In an air-displacement pipette a thin piston moves air, and the air draws the liquid. Its size decides the dose. Heights are measured down from the lower end of its holder, at rest at 20 µL.
- A stroke of 15.25 mm must sweep 20.9 µL. The delivered volume at 20 µL may be wrong by 1.2% in all.
- The acetal holder takes the piston's top 8 mm. Any slip there is a dosing error.
- A fixed PTFE seal rubs on it from 28.35 to 30.45 mm. The seal will be bored nominally 0.02 mm under the piston's size.
- The holder moves from 0.75 mm above this position to 19.25 mm below it, and the piston never leaves the seal.
- Users take the nozzle off, wash and re-grease the piston, and feed the seal back over its end.
- Seal drag is about 1.3 N.
- Make 10,000 a year.

Dose over stroke gives the section: 20.9/15.25 = 1.37 mm², which is Ø1.32 mm.

Diameter counts twice in the volume. It is held to ±0.002 mm, which moves the dose by 2 × 0.002/1.32 = 0.3%. Centreless grinding reaches that, starting from Ø1.4 mm drawn wire, and a finish of Ra 0.1 µm spares the PTFE. Stainless 316 stands washing and ethanol.

The piston is 42 mm long, so 34 mm shows below the holder. In the highest position the seal's lower edge is 31.2 mm down, which leaves 2.8 mm still through it.

The lower end tapers to Ø1.02 mm over 0.5 mm, so it enters the seal without shaving it.

The holder is moulded round the other end. A waist there, Ø1.02 mm and 1.5 mm long, fills with plastic and locks the piston lengthwise.

So slim a rod is stiff enough: pinned over 34 mm it would buckle at about 245 N, against 1.3 N of drag.

The model, in FreeCAD:

```python
"""Piston. z runs up from its lower tip; the holder's lower end, where the brief's heights start, is at z = 34."""

import FreeCAD as App
import Part
from FreeCAD import Vector

PISTON_D = 1.32
PISTON_L = 42
PISTON = [(PISTON_D / 2 - under, z) for under, z in ((0.15, 0), (0, 0.5), (0, PISTON_L - 5), (0.15, PISTON_L - 4.5), (0.15, PISTON_L - 3), (0, PISTON_L - 2.5), (0, PISTON_L))]


def turned(*points):
    """A solid of revolution about z from (radius, height) corners."""
    corners = [Vector(r, 0, z) for r, z in points]
    section = Part.Face(Part.makePolygon(corners + corners[:1]))
    return section.revolve(Vector(0, 0, 0), Vector(0, 0, 1), 360)


# Ground, with a lead-in for the seal and a waist that keys it in its holder
piston = turned((0, 0), *PISTON, (0, PISTON_L))

result = piston
Part.show(result)
```
